A shaker's table is driven round a 10 mm circle by this shaft at up to 500 rpm. Datum: main axis; z=0 is the drive pulley's lower face.

- Two main bearings, bore 12, inner rings 17.1 outside: z=-30.5 to -22.5 and -15.5 to -7.5, with a loose sleeve between.
- Their fixed support, bore 24, ends at z=-5.5. Below, it ends level with the bearings at z=-30.5, so the shaft's end is open from the side until the support is screwed to the base plate. The plate's 24 bore is then free to z=-34.5.
- Pulley: bore 26, 6 thick, put on from above; three M4 screws on radius 18 at 0°, 100° and 220°.
- Crank bearing, bore 12, inner ring 17.5 outside: z=24.6 to 38.6, its axis 5 mm off at 270°. Free above to z=45.
- The crank bearing brings 135 N sideways, turning with the shaft, and 97 N down.
- Bearings must slide on by hand and be held endwise.
- 2,000 a year.

The sideways force acts 43 mm above the middle of the upper main bearing: 135 x 43 = 5.8 N m. With the weight's 5 mm lever it is 6.3 N m, or 37 MPa on a 12 mm journal. C45 steel carries that easily, so bearings and assembly settle the shape.

It is turned from one bar, the pin in an offset fixture. The force turns with the shaft, so the inner rings needn't be tight: the journals are 11.99 mm and slide in. Shoulders of 15 mm touch only the inner rings. Each end has a groove, 9 mm in diameter and 1.2 wide, for a bought retaining clip.

A 44 mm collar, 4.5 thick, carries the pulley and its M4 threads, 1 mm above the fixed support. A 25.96 mm spigot centres the pulley. The pin's outermost point lies 12.5 mm from the main axis, inside the spigot's radius, so the pulley passes over it.

The part in CadQuery (millimetres):

```python
"""Eccentric shaft. z = 0 is the collar's upper face, on which the pulley lies."""

import math

import cadquery as cq

BOTTOM = 16
HEIGHT = 98
TABLE_T = 2.5
BASE_T = 4
DECK = BOTTOM + BASE_T
THROW = 5
JOURNAL = 12
SHOULDER = 15
BEARING_W = 8
PIN_BEARING_W = 14
JOURNAL_FIT = JOURNAL - 0.01
CUP_D = 44
CUP_LIP = 2
CUP_PITCH_R = 18
SPACER_L = 7
SUPPORT_H = 2 * BEARING_W + SPACER_L + CUP_LIP
COLLAR_T, SPIGOT, CLIP_D, CLIP_T, CLIP_END = 4.5, 26, 9, 1.1, 3.5
PULLEY_Z = 50.5
PULLEY_W = 6
CARRIER_T = 2
BUSH_H = 4.4
CARRIER_TOP = HEIGHT - TABLE_T - BUSH_H
CRANK_BEARING_Z = CARRIER_TOP - CARRIER_T - PIN_BEARING_W


def on_circle(radius, angles):
    return [(radius * math.cos(math.radians(a)), radius * math.sin(math.radians(a))) for a in angles]


PULLEY_SCREWS = on_circle(CUP_PITCH_R, (0, 100, 220))  # uneven: the pulley fits only with its weight opposite the pin


def journal_profile(seat):
    """Half section (r, z) of a journal from its shoulder at z = 0: bearing seat, clip groove and chamfered end."""
    r, groove, end = JOURNAL_FIT / 2, seat + CLIP_T + 0.1, seat + CLIP_END
    return [(r, 0), (r, seat), (CLIP_D / 2, seat), (CLIP_D / 2, groove), (r, groove), (r, end - 0.5), (r - 0.5, end), (0, end)]


seat, neck = SUPPORT_H - CUP_LIP, CRANK_BEARING_Z - PULLEY_Z
shoulder = DECK + seat - PULLEY_Z

shaft = (
    cq.Workplane("XZ")
    .polyline([(0, PULLEY_W), (SPIGOT / 2 - 0.02, PULLEY_W), (SPIGOT / 2 - 0.02, 0), (CUP_D / 2, 0), (CUP_D / 2, -COLLAR_T),
               (SHOULDER / 2, -COLLAR_T), (SHOULDER / 2, shoulder), *[(r, shoulder - z) for r, z in journal_profile(seat)]])
    .close()
    .revolve(360, (0, 0, 0), (0, 1, 0))
)

# crank pin
pin = (
    cq.Workplane("XZ", origin=(0, -THROW, 0))
    .polyline([(0, PULLEY_W), (SHOULDER / 2, PULLEY_W), (SHOULDER / 2, neck),
               *[(r, neck + z) for r, z in journal_profile(PIN_BEARING_W)]])
    .close()
    .revolve(360, (0, 0, 0), (0, 1, 0))
)

screw_holes = cq.Workplane("XY").pushPoints(PULLEY_SCREWS).circle(2).extrude(COLLAR_T + 1, both=True)  # M4

result = shaft.union(pin).cut(screw_holes)
```
